Inside a steel console, a keyboard drawer runs on two bought slides, and this part brings one of them out from the side wall to where the drawer needs it. The slide's back must lie 39 mm inboard of the wall's inner face. The slide is 300 mm long and 35 mm high, with holes for M4 screws 115 mm to either side of its middle, driven from the drawer's side. Pulled out fully, the drawer's front edge is 270 mm ahead of the forward screw, and someone leaning there with 100 N puts half on each slide. Nobody can reach behind the part once it is in place. The shop makes 80 a year.

The part is a 39 mm spacer that must not twist. A channel of 2 mm DC01 steel does it: laser-cut, bent twice and welded to the side wall by the edges of its two legs, with which it forms a closed box.

The web is 50 mm high, so the 35 mm slide lies on flat metal clear of the bends. It is 300 mm long, as the slide is.

Since nobody can hold a nut behind it, two M4 clinch nuts are pressed into the web before welding, 230 mm apart. With 50 N on the drawer's edge, the rear one is pulled up by 50 × 270 / 230 = 59 N and the front one down by 109 N. Both are small for M4.

It is powder coated together with the console, after welding.

The model, in build123d:

```python
"""Runner channel. Welded to a cheek by its edges; the runner lies on its web at x = 0."""

import math
from build123d import *

CLINCH = {3: (4.2, 6.3, 1.5), 4: (5.4, 7.9, 2), 5: (6.4, 8.7, 2)}  # self-clinching nuts: shank and hole, body, its height
THICK = 2
CONSOLE_W = 690
RUNNER_X = 304
RUNNER_L = 300
RUNNER_SCREWS = (-115, 115)
X, Y, Z = Vector(1, 0, 0), Vector(0, 1, 0), Vector(0, 0, 1)
CUT = Mode.SUBTRACT


def at(origin, x=X, z=Z):
    return Location(Plane(origin, x_dir=x, z_dir=z))


def facing(points, out=Z):
    """A place at each point, with its z along out."""
    return [at(p, Y if abs(out.X) > 0.9 else X, out) for p in points]


def drill(d, depth, points=((0, 0, 0),), out=Z):
    """Holes into a face that looks along out."""
    with Locations(*facing(points, out)):
        Cylinder(d / 2, depth, align=(Align.CENTER, Align.CENTER, Align.MAX), mode=CUT)


def rounded(points, radii, closed=False):
    """Lines through the points, with an arc at each corner that has a radius."""
    points, edges = [Vector(p) for p in points], []
    ring = [points[-1], *points, points[0]] if closed else points
    ends = []
    for before, corner, after, r in zip(ring, ring[1:], ring[2:], radii):
        a, b = (before - corner).normalized(), (after - corner).normalized()
        half = math.radians(a.get_angle(b)) / 2
        start, end = corner + a * (r / math.tan(half)), corner + b * (r / math.tan(half))
        ends += [start, end]
        if r:
            edges.append(Edge.make_three_point_arc(start, corner + (a + b).normalized() * (r / math.sin(half) - r), end))
    ends = [ends[-1], *ends[:-1]] if closed else [points[0], *ends, points[-1]]
    return edges + [Edge.make_line(a, b) for a, b in zip(ends[::2], ends[1::2]) if (a - b).length > 1e-6]


def outline(points, radii=0):
    """A closed sketch with rounded corners."""
    with BuildSketch() as sketch:
        make_face(rounded(points, radii if isinstance(radii, (list, tuple)) else [radii] * len(points), closed=True))
    return sketch.sketch


def band(points, radii, near, far):
    """The sketch between two lines that run near and far to the left of a rounded path."""
    points = [Vector(p) for p in points]
    left = [Z.cross(b - a).normalized() for a, b in zip(points, points[1:])]
    mitres = [left[0], *[(a + b) / (1 + a.dot(b)) for a, b in zip(left, left[1:])], left[-1]]
    turns = [math.copysign(1, a.cross(b).Z) for a, b in zip(left, left[1:])]
    sides = [[p + m * d for p, m in zip(points, mitres)] for d in (near, far)]
    rounds = [[r - turn * d for r, turn in zip(radii, turns)] for d in (near, far)]
    return outline(sides[0] + sides[1][::-1], [0, *rounds[0], 0, 0, *rounds[1][::-1], 0])


def folded(points, t, radii=None):
    """Section of bent sheet, which lies to the left of the points; the inside radius is one thickness."""
    return band(points, radii or [2 * t] * (len(points) - 2), 0, t)


def astride(sketch, half, mode=Mode.ADD):
    """Extrudes a sketch equally far to both sides."""
    extrude(Pos(sketch.faces()[0].normal_at() * -half) * sketch, 2 * half, mode=mode)


INSIDE_W = CONSOLE_W - 2 * THICK

leg = INSIDE_W / 2 - RUNNER_X
with BuildPart() as channel:
    astride(folded([(leg, 25), (0, 25), (0, -25), (leg, -25)], THICK), RUNNER_L / 2)
    drill(CLINCH[4][0], THICK, [(0, 0, z) for z in RUNNER_SCREWS], -X)

result = channel.part
```
